- Holds a vibrating mesh disc in the wall of a small water tank, so that it throws mist outward and no water leaks past.
- Datum: the seat's axis and the wall's outer face.
- Seat: bore 17.6 mm, 3.2 mm deep, open to the outside. Its floor has an 11 mm port to the water.
- Disc: 16 mm across, 0.8 mm thick, 110 kHz; the working area is the middle 7 mm. It must stay free to vibrate and lie midway in the seat's depth.
- A felt wick, 5 x 3 mm, comes through the port and presses on the disc from behind by 0.4 mm.
- Water head up to 50 mm.
- The disc is put into the ring first, by hand; then both go into the seat from outside.
- 50,000 a year.

A hard mount would damp the disc and need a separate seal. A silicone ring does both jobs, and is soft enough to strip off the bead that forms its groove in a compression mould.

Outside it is 17.9 mm, 0.3 mm more than the bore, so it seals and stays in by its own squeeze. A 0.4 mm chamfer at the inner end starts it.

The groove is 16 x 0.8 mm, with 1.2 mm of rubber before and behind, which puts the disc midway. The two lips differ. The front one covers 3 mm of the disc's edge, because the wick and the water push that way; its opening grows from 10 to 12 mm outward, clear of the mist. The rear one overlaps by only 0.9 mm, so the disc snaps in from behind, and its 14.2 mm opening leaves the wick free. At a head of 50 mm the pressure is just 0.5 kPa.

The part in CadQuery (millimetres):

```python
"""Atomizer ring."""

import cadquery as cq

SEAT_D = 17.6
SEAT_DEPTH = 3.2
PORT_D = 11
ATOMIZER_D = 16
ATOMIZER_T = 0.8


def half_section(*points):
    """A profile in the xz plane, to revolve about z."""
    return cq.Workplane("XZ").polyline(points).close()


def make_atomizer_ring():
    """Its axis is z; the face that looks out is at z = 0."""
    r, lip = SEAT_D / 2 + 0.15, (SEAT_DEPTH - ATOMIZER_T) / 2
    return half_section(
        (PORT_D / 2 + 0.5, 0),
        (r, 0),
        (r, SEAT_DEPTH - 0.4),
        (r - 0.4, SEAT_DEPTH),
        (ATOMIZER_D / 2 - 0.9, SEAT_DEPTH),
        (ATOMIZER_D / 2 - 0.9, lip + ATOMIZER_T),
        (ATOMIZER_D / 2, lip + ATOMIZER_T),
        (ATOMIZER_D / 2, lip),
        (PORT_D / 2 - 0.5, lip),
    ).revolve(360, (0, 0, 0), (0, 1, 0))


result = make_atomizer_ring()
```
